In a quadcopter's frame, each front arm is bolted to a block on the lower deck. The block would tip under the rotor's lift, so an upright piece must tie its top to both decks.

Datum: the foot screw on the lower deck's top face; distances forward and up, in mm.
- Lower deck: one M4 screw from below at (0, 0).
- Upper deck: underside at 84 up; M4 screws from above at 0 and 38 forward.
- Arm block: top face at 32 up, its nearest corner 38.8 forward. An M4 bolt goes down through it at 48 forward. The bolt has a 7 mm head and is tightened from above with a straight key. A 3 mm pin stands 2 mm out of the top face, 45.4 forward and 5.7 inboard of the bolt.
- Load at that bolt: 383 N rearward and 50 N up, reversing in gusts.
- Low mass matters, as the piece flies.
- Quantity: 300 a year.

Three screws and one bolt lie in a single upright plane, so a flat plate can join them. I mill it from 8 mm 6061-T6, thick enough for M4 threads in its edges, 9.5 mm deep, with an 8 mm pad round each.

A toe 8 mm high reaches over the block and takes the bolt. Beside the 4.5 mm hole 28 mm² is left, which sees 383 / 28 = 14 MPa. The plate's front edge stands 6 mm behind the bolt's axis, so the head has 2.5 mm free, of which the corner's radius takes 2.2 mm at the seat. Below the toe the edge slopes back to the foot and clears the block. The pin clears the plate's side by 5.7 - 4 - 1.5 = 0.2 mm. The decks' 4.5 mm screw holes let the plate shift by 0.25 mm, so it is held outboard while its screws are tightened.

Two triangular windows leave bars that work in tension and compression. The thinnest is 3 x 8 mm. If one such bar at 45° took the whole push, it would carry 542 N, or 23 MPa. Inner corners have a 2.2 mm radius for a small end mill.

The model, in FreeCAD:

```python
"""Front truss. Ties a front root block to both decks, and carries that arm's pitching moment and lift.

Forward is -y, and the foot screw stands at y = -66. z = 0 is the lower deck's top face, and x = 0 the middle of the plate.
"""

import math
import FreeCAD as App
import Part
from FreeCAD import Vector

MOTOR_Y = 370
ARM_ANGLE = 40  # from the cross axis
FRONT_Z, REAR_Z = 329, 415  # arm axes
ARM_LENGTH = 336  # root block's end to the rotor axis
PITCH = {2: 0.4, 2.5: 0.45, 3: 0.5, 4: 0.7}
CLEAR = {2: 2.4, 2.5: 2.9, 3: 3.4, 4: 4.5}
DECK_T, BLOCK_H = 2, 32
LOWER_TOP, UPPER_TOP = FRONT_Z - BLOCK_H / 2, REAR_Z - BLOCK_H / 2
UPPER_Z = (UPPER_TOP - DECK_T, UPPER_TOP)
FRAME_H = UPPER_Z[0] - LOWER_TOP
TRUSS_T, TRUSS_BAR, TRUSS_PAD, TRUSS_THREAD, TRUSS_R = 8, 3, 8, 9.5, 2.2
FRONT_TRUSS_Y, TOE_H = (-104, -66), 8  # its two screws in the upper deck, and the toe that stands on the root block
BLOCK_BOLTS = [(-45, 14.5), (-45, -14.5)]


def sin(degrees):
    return math.sin(math.radians(degrees))


def cos(degrees):
    return math.cos(math.radians(degrees))


def hole(shape, d, span, y):
    """A hole from its mouth, span[0]."""
    heading = Vector(0, 0, span[1] - span[0])
    return shape.cut(Part.makeCylinder(d / 2, heading.Length, Vector(0, y, span[0]), heading))


def blind_thread(shape, d, span, y):
    """A thread from its mouth, span[0]; the core hole runs on for three pitches."""
    shape = hole(shape, d, span, y)
    end = span[1] + math.copysign(3 * PITCH[d], span[1] - span[0])
    return hole(shape, d - PITCH[d], (span[1], end), y)


def outline(points, x):
    corners = [Vector(x, y, z) for y, z in points]
    return Part.Face(Part.makePolygon(corners + corners[:1]))


def slot(x, y, z, reach, r):
    """A slot along z, with its round ends centred at "reach" above and below its middle."""
    low, high = z - reach, z + reach
    a, b = Vector(x, y - r, low), Vector(x, y + r, low)
    c, d = Vector(x, y + r, high), Vector(x, y - r, high)
    edges = [
        Part.Arc(a, Vector(x, y, low - r), b).toShape(),
        Part.LineSegment(b, c).toShape(),
        Part.Arc(c, Vector(x, y, high + r), d).toShape(),
        Part.LineSegment(d, a).toShape(),
    ]
    return Part.Face(Part.Wire(edges))


def truss(corners, inner_corners, cells, screws, thickness, bar, pad, depth):
    """A plate across x, with bars left along the edges of its cells and a pad round each screw in its edge."""
    plate = outline(corners, -thickness / 2).extrude(Vector(thickness, 0, 0))
    spots = [Vector(0, y, z) for y, z in inner_corners]
    edges = [e for e in plate.Edges if any(e.CenterOfMass.distanceToPoint(p) < 0.01 for p in spots)]
    plate = plate.makeFillet(TRUSS_R, edges)
    slots = [slot(-thickness, y, z, depth, pad / 2 + TRUSS_R) for y, z in screws]
    for cell in cells:
        window = outline(cell, -thickness).makeOffset2D(-bar / 2 - TRUSS_R, join=2)
        for pad_slot in slots:
            window = window.cut(pad_slot)
        for face in window.Faces:
            plate = plate.cut(face.makeOffset2D(TRUSS_R).extrude(Vector(2 * thickness, 0, 0)))
    return plate


def front_truss_cells():
    (front, back), edge = FRONT_TRUSS_Y, (TRUSS_PAD - TRUSS_BAR) / 2
    knee, high = (front - edge, BLOCK_H + TOE_H), FRAME_H - TRUSS_BAR / 2
    return [[knee, (back + edge, high), (front - edge, high)], [knee, (back + edge, -edge), (back + edge, high)]]


(front, back), half = FRONT_TRUSS_Y, TRUSS_PAD / 2
bolt_x, bolt_y = BLOCK_BOLTS[0]
toe = -MOTOR_Y + (ARM_LENGTH - bolt_x) * sin(ARM_ANGLE) + bolt_y * cos(ARM_ANGLE)
corners = [(toe - 5, BLOCK_H), (front + 1, BLOCK_H), (back - half - 1, 0), (back + half, 0), (back + half, FRAME_H), (front - half, FRAME_H), (front - half, BLOCK_H + TOE_H), (toe - 5, BLOCK_H + TOE_H)]
inner_corners = [corners[1], corners[6]]

plate = truss(corners, inner_corners, front_truss_cells(), [(back, 0), (back, FRAME_H), (front, FRAME_H)], TRUSS_T, TRUSS_BAR, TRUSS_PAD, TRUSS_THREAD)
plate = hole(plate, CLEAR[4], (BLOCK_H + TOE_H, BLOCK_H), toe)
plate = blind_thread(plate, 4, (0, TRUSS_THREAD), back)
for y in FRONT_TRUSS_Y:
    plate = blind_thread(plate, 4, (FRAME_H, FRAME_H - TRUSS_THREAD), y)

result = plate.removeSplitter()
Part.show(result)
```
